- Grinds soaked rice, lentils and spices in a round steel jar. It turns clockwise from above, at 18,000 rpm empty and about 10,000 loaded; 2 N m in a jam.
- Datum: the shaft's seat, a 14 mm collar face; heights from there.
- Drive: an 8 mm spigot with two flats 6.2 mm apart, 1.3 mm high. A nut with an 18.8 mm cup clamps from above; the cup's 8.4 mm hole needs the blade to be at least 1 mm thick at the spigot.
- Jar floor at -14.1, with a raised centre up to -7.7 inside 13.3 mm radius that slopes out to 18 mm. A 19 mm cap rises to -3.2.
- Four screw heads, 8 mm across, on a 47 mm circle, tops at -10.7.
- Wall: 51.7 mm radius at the floor, plus 0.075 mm per mm of height, with a 5 mm corner.
- Keep 2 mm clear of everything.
- 200,000 a year.

Cutting close to the floor means getting down past the central cap. The hub sits on the shaft, and each wing cranks down by 7.8 mm just outside it. From there the wing rises at 15 degrees, and its tip turns up at 55 degrees to cut higher in the swirl. The span of 97 mm keeps over 4 mm from the wall, and the wings pass about 3 mm above the screw heads.

The strip is 1.2 mm stainless 420, hardened. Each wing pulls with about 370 N at 18,000 rpm, some 4.3 mm off the root bend. There 15 mm of width gives 370 × 4.3 / 3.6 ≈ 440 MPa, plus 20 MPa of direct pull, well under the 1,200 MPa yield. Darts stiffen the bends at hub and tips.

Hole and outline are blanked in one stroke, which keeps the blade balanced. The wings are flat, so a wheel can grind the 25 degree bevels after hardening. They lie on the two edges that lead clockwise.

The model, in CadQuery:

```python
"""Blade."""

from math import atan2, cos, degrees, radians, sin, tan
import cadquery as cq

JOURNAL = 8
KEY_AF = 6.2
BLADE_T = 1.2
BLADE_BEND = 2
HUB_X, ROOT_X, KNEE_X, CRANK, TIP_L = 14.5, 20, 44, 7.8, 8
WING_RISE, TIP_RISE = 15, 55
MID_W, HUB_W, ROOT_W, KNEE_W, TIP_W = 20.5, 17.5, 15, 8, 5
DART_R, DART_DEPTH = 1.3, 1.3
BEVEL, LAND, KEY_PLAY = 25, 0.2, 0.1


def blade_line():
    """Hub, root, knee and tip along the middle of the strip, as (x, z)."""
    hub, root = cq.Vector(HUB_X, BLADE_T / 2), cq.Vector(ROOT_X, BLADE_T / 2 - CRANK)
    knee = root + cq.Vector(1, tan(radians(WING_RISE))) * (KNEE_X - ROOT_X)
    return hub, root, knee, knee + cq.Vector(cos(radians(TIP_RISE)), sin(radians(TIP_RISE))) * TIP_L


def blade_form(up):
    """All that lies under the strip's upper (1) or lower (-1) face, with a dart across the hub's and the tips' bends."""
    hub, root, knee, tip = blade_line()
    # the ends run on well past the tips
    half = [hub, root, knee, tip * 3 - knee * 2]
    end = half[-1].x
    points = [cq.Vector(-p.x, 0, p.y) for p in half[::-1]] + [cq.Vector(p.x, 0, p.y) for p in half]
    points += [cq.Vector(end, 0, -3 * CRANK), cq.Vector(-end, 0, -3 * CRANK)]
    middle = cq.Wire.makePolygon(points, close=True)
    middle = middle.fillet2D(BLADE_BEND + BLADE_T / 2, middle.Vertices())
    form = (
        cq.Workplane("XZ")
        .add(middle)
        .toPending()
        .offset2D(up * BLADE_T / 2)
        .extrude(MID_W, both=True)
    )
    for at, rise, side in (
        (hub, -degrees(atan2(CRANK, ROOT_X - HUB_X)) / 2, 1),
        (knee, (WING_RISE + TIP_RISE) / 2, -1),
    ):
        dart = (
            cq.Workplane("YZ")
            .circle(DART_R + BLADE_T * (1 - side * up) / 2)
            .extrude(9 / 2, both=True)
            .translate((0, 0, side * (DART_R + BLADE_T / 2 - DART_DEPTH)))
            .rotate((0, 0, 0), (0, 1, 0), -rise)
            .translate((at.x, 0, at.y))
        )
        for tool in (dart, dart.rotate((0, 0, 0), (0, 0, 1), 180)):
            form = form.cut(tool) if side > 0 else form.union(tool)
    return form


def leading_edge():
    """Both ends of the cutting edge of the wing on +x, which leads as the blade turns clockwise."""
    hub, root, knee, tip = blade_line()
    lift = (BLADE_T / 2 - LAND) / cos(radians(WING_RISE))
    a = cq.Vector(root.x, -ROOT_W / 2, root.y + lift)
    b = cq.Vector(knee.x, -KNEE_W / 2, knee.y + lift)
    return a - (b - a) * 0.1, b + (b - a) * 0.1


def blade_outline():
    """As seen from above."""
    tip = blade_line()[-1]
    outline = cq.Workplane("XY").moveTo(-HUB_X, -HUB_W / 2)
    for s in (1, -1):
        outline = (
            outline.threePointArc((0, -s * MID_W / 2), (s * HUB_X, -s * HUB_W / 2))
            .lineTo(s * ROOT_X, -s * ROOT_W / 2)
            .lineTo(s * KNEE_X, -s * KNEE_W / 2)
            .lineTo(s * tip.x, -s * TIP_W / 2)
            .lineTo(s * tip.x, s * TIP_W / 2)
            .lineTo(s * KNEE_X, s * KNEE_W / 2)
            .sagittaArc((s * ROOT_X, s * ROOT_W / 2), -0.5)
            .lineTo(s * HUB_X, s * HUB_W / 2)
        )
    return outline.close()


wing_up = cq.Vector(-sin(radians(WING_RISE)), 0, cos(radians(WING_RISE)))
bore = (
    cq.Workplane("XY")
    .circle((JOURNAL + KEY_PLAY) / 2)
    .extrude(2 * CRANK, both=True)
    .intersect(cq.Workplane("XY").box(2 * JOURNAL, KEY_AF + KEY_PLAY, 5 * CRANK))
)
blade = (
    blade_form(1)
    .cut(blade_form(-1))
    .intersect(blade_outline().extrude(2 * CRANK, both=True))
    .cut(bore)
)

# the leading edges are bevelled from below
a, b = leading_edge()
wheel = (
    cq.Workplane(cq.Plane(origin=a, xDir=wing_up.cross(b - a), normal=b - a))
    .polyline([(-1, tan(radians(BEVEL))), (-1, -2), (2 / tan(radians(BEVEL)), -2)])
    .close()
    .extrude((b - a).Length)
)
blade = blade.cut(wheel).cut(wheel.rotate((0, 0, 0), (0, 0, 1), 180))

result = blade
```
